- Two of these pieces, one turned over, close on a mid-plane and carry a fine electrode wire across a buffer trough, guarding it from above.
- Datums: the mid-plane, the trough's centre line, and the flat shoulders at the trough's ends.
- Trough: 163 mm wide, with its floor 36 mm below the shoulders. The end walls step back by 1 mm from 18.5 mm down.
- Lugs on the end walls, 2 to 6 mm below the shoulders, reach 2 mm inward, 9.55 mm either side of the mid-plane.
- On each shoulder stand a flange, 3 mm either side of the mid-plane and over 5 mm high, from 5.3 mm outside the trough, and a plug's round shroud, from 8.2 mm outside it.
- Wire: platinum, 0.254 mm, 19 mm below the shoulders on the mid-plane. Its ends are held 73 mm either side of centre. One end is welded to a lead in a 1.3 mm sleeve, which comes in over the shoulder on the mid-plane.
- Gas from the wire must escape upward.
- Pipettes work on both sides.
- Goes in from above, without glue or tools.
- Tris-glycine SDS buffer, mild detergent, 2 to 50 °C.
- Yearly need: 4,000.

Polycarbonate is tough enough for a snap fit, and injection moulding forms all the small features in one shot. Each half has two 2 mm pegs on one side of centre and two 2.15 mm sockets on the other, so a turned-over twin fits and one mould serves.

The top is a 3.2 mm bar with wings that lie on the shoulders. Recesses 1.3 mm deep at the mid-plane pair up into 2.6 mm gas slots. Eleven fingers hang from the bar, at 17 mm pitch or closer, nine of them with notches for the wire. They taper toward their tips, which leaves room for pipettes. Small posts 3 mm across anchor the wire's ends.

The two end fingers are thinned to 1.8 mm and barbed, to snap behind the steps in the walls. Each bends 0.7 mm over 12.6 mm: 1.5 x 1.8 x 0.7 / 12.6² = 1.2 percent strain. Once home the barb has 0.3 mm of room, so no stress remains for detergent to work on. The 9.4 mm thickness fits under the lugs, which keep the pair shut.

The model, in CadQuery:

```python
"""Casing half. The mid-plane is z = 0 and the trough's centre line x = 0; y points down, with the shoulders at y = 19.5."""

import cadquery as cq

DRAFT = 1
FLANGE_Z = 3
TROUGH_X = 81.5
NECK_Y = 19.5
WIRE_D = 0.254
ANCHOR_D = 3
COIL_R = (ANCHOR_D + WIRE_D) / 2
CATHODE_X = 73
CATHODE_Y = 38.5
LUG_Z = 1.1
CASING_X, CASING_Y, CASING_END, CASING_Z, CASING_WALL = 89, 16.2, 25.5, 9.4, 3
FINGER_PITCH, FINGER_T, FINGER_END, FINGER_TIP, VENT_Z, NOTCH_X = 17, 3.4, 41, 2.7, 1.3, 86.5
FINGERS = [-79.5, *(FINGER_PITCH * i for i in range(-4, 5)), 79.5]
TUNNEL_Y = 17.3
PEGS, PEG_Y, PEG_D, PEG_SEAT, PEG_L, PEG_BOSS = (FINGER_PITCH, 4 * FINGER_PITCH), 22.5, 2, 2.15, 3.5, 4.6
CATCH_Y = 38
SNAP_T = 1.8
BARB = 0.7


def rect(x0, y0, x1, y1):
    return [(x0, y0), (x1, y0), (x1, y1), (x0, y1)]


def block(outline, top, corner=0, edge=0, base=0, draft=DRAFT):
    """A drafted prism over an outline, with rounded corners and top edge."""
    plan = cq.Sketch().polygon([*outline, outline[0]])
    if corner:
        plan = plan.vertices().fillet(corner).reset()
    part = cq.Workplane(origin=(0, 0, base)).placeSketch(plan).extrude(top - base, taper=draft)
    if edge:
        part = part.faces(">Z").edges().fillet(edge)
    return part


def rod(x, y, d, length, draft=0):
    """An upright cylinder, or a cone that narrows by its draft."""
    return cq.Workplane(origin=(x, y, 0)).circle(d / 2).extrude(length, taper=draft)


def turned(profile):
    """A solid of revolution about z from (diameter, z) points."""
    return cq.Workplane("XZ").polyline([(d / 2, z) for d, z in profile]).close().revolve()


def casing_rooms():
    """The bays between the casing's fingers, behind its two wings, and the notches and sockets along its seam."""
    rooms = block(rect(NOTCH_X, CASING_Y - 1, CASING_X + 2.5, NECK_Y + 1), FLANGE_Z + 0.2)
    for a, b in zip(FINGERS[5:], FINGERS[6:]):
        a, b = a + FINGER_T / 2, b - FINGER_T / 2
        rooms = rooms.union(block(rect(a, NECK_Y - 0.1, b, FINGER_END + 2), CASING_Z - CASING_WALL, 1.2, 0.7))
        rooms = rooms.union(block(rect(a, CASING_Y - 1, b, NECK_Y + 1), VENT_Z))
    rooms = rooms.union(block(rect(-1, CATHODE_Y - 0.5, FINGERS[-2] + 2, CATHODE_Y + 0.5), 0.35))
    rooms = rooms.union(block(rect(FINGERS[-1] - FINGER_T, TUNNEL_Y, CASING_X, NECK_Y + 0.5), VENT_Z))
    # The end finger is thinned to a snap arm; the next one carries a lug and a post for the cathode's end
    rooms = rooms.union(
        block(
            rect(FINGERS[-1] - 4, CASING_END, FINGERS[-1] + FINGER_T / 2 - SNAP_T, FINGER_END + 2),
            CASING_Z - CASING_WALL,
            1.2,
        )
    )
    rooms = rooms.cut(cathode_lug())
    for x in PEGS:
        rooms = rooms.cut(rod(x, PEG_Y, PEG_BOSS, CASING_Z, -DRAFT))
    rooms = rooms.mirror("YZ", union=True)
    for x in PEGS:
        rooms = rooms.union(rod(-x, PEG_Y, PEG_SEAT, PEG_L + 0.5))
    return rooms


def cathode_lug():
    y = CATHODE_Y - COIL_R
    lug = block(rect(FINGERS[-2], y - 2.2, CATHODE_X + 2.2, y + 2.2), FINGER_TIP - 0.1, base=LUG_Z)
    return lug.union(rod(CATHODE_X, y, ANCHOR_D, LUG_Z))


end = FINGERS[-1] + FINGER_T / 2
tip, catch = TROUGH_X + BARB, CATCH_Y + 0.1

# The barbs start too tall and are trimmed together with the fingers
barb = block(
    [(end - 1, catch), (tip, catch), (tip, catch + 0.7), (end, FINGER_END), (end - 1, FINGER_END)],
    FINGER_TIP + 1,
)
slope = (
    cq.Workplane("YZ")
    .polyline(
        [
            (CASING_END, CASING_Z),
            (CASING_END + 0.2, CASING_Z - CASING_WALL - 0.5),
            (FINGER_END - 3, FINGER_TIP),
            (FINGER_END, FINGER_TIP),
            (FINGER_END, CASING_Z),
        ]
    )
    .close()
    .extrude(CASING_X, both=True)
)
casing = (
    block(rect(-end, CASING_Y, end, FINGER_END), CASING_Z)
    .union(barb)
    .union(barb.mirror("YZ"))
    .cut(slope)
    .union(block(rect(-CASING_X, CASING_Y, CASING_X, NECK_Y - 0.1), CASING_Z))
)

peg = turned([(0, 0), (PEG_D, 0), (PEG_D, 0.5 - PEG_L), (PEG_D - 0.5, -PEG_L), (0, -PEG_L)])
for x in PEGS:
    casing = casing.union(peg.translate((x, PEG_Y, 0)))

result = casing.cut(casing_rooms())
```
